This is the fixed axle of a hub motor, 400 a year. Positions run along it from the tyre's middle, outboard positive.

- Two 6003 bearings (17 bore), at −28 to −18 and 21 to 31; their inner rings stand still and slide on.
- Shaft seal: 17 × 30 × 5, −37 to −32. It turns with the hub, and its lip runs on the axle.
- Stator: 22 mm bore from 0 to 14, with a 5 × 5 × 12 key; peak torque 15 N m.
- Encoder board: 26 mm bore, 1.6 thick, between −15 and −13.4.
- Brake: 17 mm bore, −47 to −39. Its plate, −50 to −47, fits flats 14 apart.
- Suspension arm: grips the same flats from −86 to −50 with 24 kN.

A 5 mm and a 4.5 mm lead run from the stator's inboard side out at the inboard end, at −92. They pass an oval rubber grommet, 15 × 13 mm outside, in the axle's side and a rubber boot on its inboard end. To assemble, a 17 mm guide bar with an M8 stud continues the axle outboard. At worst the tyre carries 560 N. The motor runs indoors.

Bending at the arm's edge is 560 N × 50 mm = 28 N m. The section there is 14 mm over the flats with a 10.5 mm bore, about 330 mm³, so it sees 85 MPa. The clamp is harder on it: only 1.75 mm of wall stands over the bore. I estimate 540 MPa there, to be tested, so the axle is turned from tempered 42CrMo4.

The bore takes both leads side by side and is 86.5 mm deep. It ends under a 28 mm collar, where a milled slot, 13 × 15 mm, lets the leads out; 1 mm of collar stands at each end. The collar's outboard face stops the stator, and a 26 mm step on its other side seats the encoder board.

The journals are 16.988 mm, so the rings slide. The inboard one runs on to −38 for the seal; it is plunge-ground there, since turning marks wear the lip. The stub inboard is 16.8, so that bearing and brake pass it freely. The stator's seat is 22.06 for a press fit. An M8 thread in the outboard end takes the guide bar. Flats, slot and keyway are milled after turning.

The part in CadQuery (millimetres):

```python
"""Axle."""

import math
import cadquery as cq

BOARD_T = 1.6
TRACK = 460
AXLE_D, AXLE_FLATS, AXLE_BORE, AXLE_END, SEAT_D, BOARD_SEAT, COLLAR_D, COLLAR_Z = 17, 14, 10.5, -92, 22, 26, 28, (-17, 0)
GUIDE_D, GUIDE_TAP = 8, (12, 16)  # thread for the guide bar on which the hub is led over the stator
BEARING_W = 10
BEARING_Z = (-28, 21)
JOURNAL_D = AXLE_D - 0.012
STATOR_SEAT = SEAT_D + 0.06
HUB_END = 37
KEY_W, KEY_L, KEY_Z, KEY_DEPTH = 5, 12, 7, 3  # DIN 6885 key
LEAD_SLOT = (13, 15)
LEAD_Z = -5.5
ENCODER_Z = COLLAR_Z[0] + 2
BRAKE_Z = (-47, -30)
ARM_X = 162
ARM_W = 36
SIDES = (1, -1)


def drilled(d, depth, core, core_depth):
    """A blind hole, tapped or bored to d over depth, that ends in the point of its core drill."""
    steps = [(d / 2, 0), (d / 2, -depth), (core / 2, -depth)] if d > core else [(core / 2, 0)]
    return turned((0, 0), *steps, (core / 2, -core_depth), (0, -core_depth - core / 2 / math.tan(math.radians(70))))


def turned(*points):
    """Revolves the section (radius, z) about z."""
    return cq.Workplane("XZ").polyline(points).close().revolve(360, (0, 0, 0), (0, 1, 0))


FLAT_SPAN = [ARM_X - TRACK / 2 - ARM_W / 2 - 0.1, BRAKE_Z[0] + 0.1]
STUB_D = AXLE_D - 0.2
AXLE_SLOTS = [(1, sum(COLLAR_Z) / 2, *LEAD_SLOT), (SEAT_D / 2 - KEY_DEPTH, KEY_Z, KEY_W, KEY_L)]


def axle_section():
    r, end, seat, collar, inner, outer = JOURNAL_D / 2, STUB_D / 2, STATOR_SEAT / 2, COLLAR_D / 2, BEARING_Z[0] + BEARING_W, BEARING_Z[1]
    return [(end - 0.5, AXLE_END), (end, AXLE_END + 0.5), (end, -HUB_END - 2), (r, -HUB_END - 1), (r, inner), (seat, inner), (seat, COLLAR_Z[0]), (BOARD_SEAT / 2, COLLAR_Z[0]),
            (BOARD_SEAT / 2, ENCODER_Z + BOARD_T), (collar, ENCODER_Z + BOARD_T), (collar, COLLAR_Z[1]), (seat, COLLAR_Z[1]), (seat, outer - 0.5), (seat - 0.5, outer), (r, outer), (r, outer + BEARING_W - 0.5), (r - 0.5, outer + BEARING_W)]


section = axle_section()
axle = (
    turned((0, AXLE_END), *section, (0, section[-1][1]))
    .cut(drilled(AXLE_BORE, 0, AXLE_BORE, LEAD_Z - AXLE_END).mirror("XY").translate((0, 0, AXLE_END)))
    .cut(drilled(GUIDE_D, GUIDE_TAP[0], 6.8, GUIDE_TAP[1]).translate((0, 0, section[-1][1])))
)
for s in SIDES:
    axle = axle.cut(
        cq.Workplane("XY", origin=(s * (AXLE_FLATS / 2 + AXLE_D) / 2, 0, FLAT_SPAN[0]))
        .box(AXLE_D - AXLE_FLATS / 2, 2 * AXLE_D, FLAT_SPAN[1] - FLAT_SPAN[0], centered=(True, True, False))
    )
for floor, z, width, length in AXLE_SLOTS:
    axle = axle.cut(cq.Workplane("YZ", origin=(floor, 0, z)).slot2D(length, width, 90).extrude(COLLAR_D))

result = axle
```
